- Closes the side opening of a positioner's base and holds its data socket against the pull of the plug.
- Datum: centre of the socket, on the panel's inner face.
- Socket: 68-pin MDR, soldered to a board behind. Its shell, 50 × 7.4 mm, passes through and stands 6.5 mm proud of the datum face. Two M2.5 jack posts, 57.9 mm apart, clamp its flange from outside.
- Base: an opening 72 mm wide, with M3 threads 80 mm apart on the socket's centre line.
- Room: a bay 104 mm wide. Its roof is 9.5 mm above the datum and the bench 11.5 mm below.
- Load: hand force on the plug.
- Indoors, IP20; 120 a year.

Nothing here needs a bend or a thread: the socket and the base bring their own. So the panel is a flat blank, laser cut from 1.5 mm aluminium 5052-H32 with no tooling, then nickel plated.

It is 88 × 18 mm. The width covers the 72 mm opening and leaves 2.3 mm of metal outside the M3 holes. The height leaves 0.5 mm under the bay's roof and 2.5 mm above the bench, so the panel never carries the base.

The window is 51 × 8.5 mm, about 0.5 mm clear of the shell all round. The M2.5 holes are 2.9 mm and the M3 holes 3.4 mm. That play lets the panel settle to the soldered socket before its screws are tightened, so the solder joints are not strained. At 1.5 mm thick, it leaves 5 mm of the shell outside for the plug.

CAD program (FreeCAD, mm):

```python
"""Socket panel."""

import FreeCAD as App
import Part
from FreeCAD import Vector

CLEAR = {1.6: 1.8, 2: 2.2, 2.5: 2.9, 3: 3.4, 4: 4.5, 6: 6.6}  # ISO 273
COVER_T = 1.5
PANEL_W = 88
PANEL_H = 18
PANEL_SCREWS = 80
MDR_WINDOW, MDR_SCREWS = (51, 8.5, 1.5), 57.9  # MDR 68


def rounded_plate(width, height, radius):
    plate = Part.makeBox(width, height, COVER_T, Vector(-width / 2, -height / 2, 0))
    corners = [e for e in plate.Edges if e.BoundBox.ZLength > COVER_T / 2]
    return plate.makeFillet(radius, corners)


panel = rounded_plate(PANEL_W, PANEL_H, 1.5)
cuts = [rounded_plate(*MDR_WINDOW)]
for apart, size in ((PANEL_SCREWS, 3), (MDR_SCREWS, 2.5)):
    for x in (-apart / 2, apart / 2):
        cuts.append(Part.makeCylinder(CLEAR[size] / 2, COVER_T, Vector(x, 0, 0)))

result = panel.cut(cuts)
Part.show(result)
```
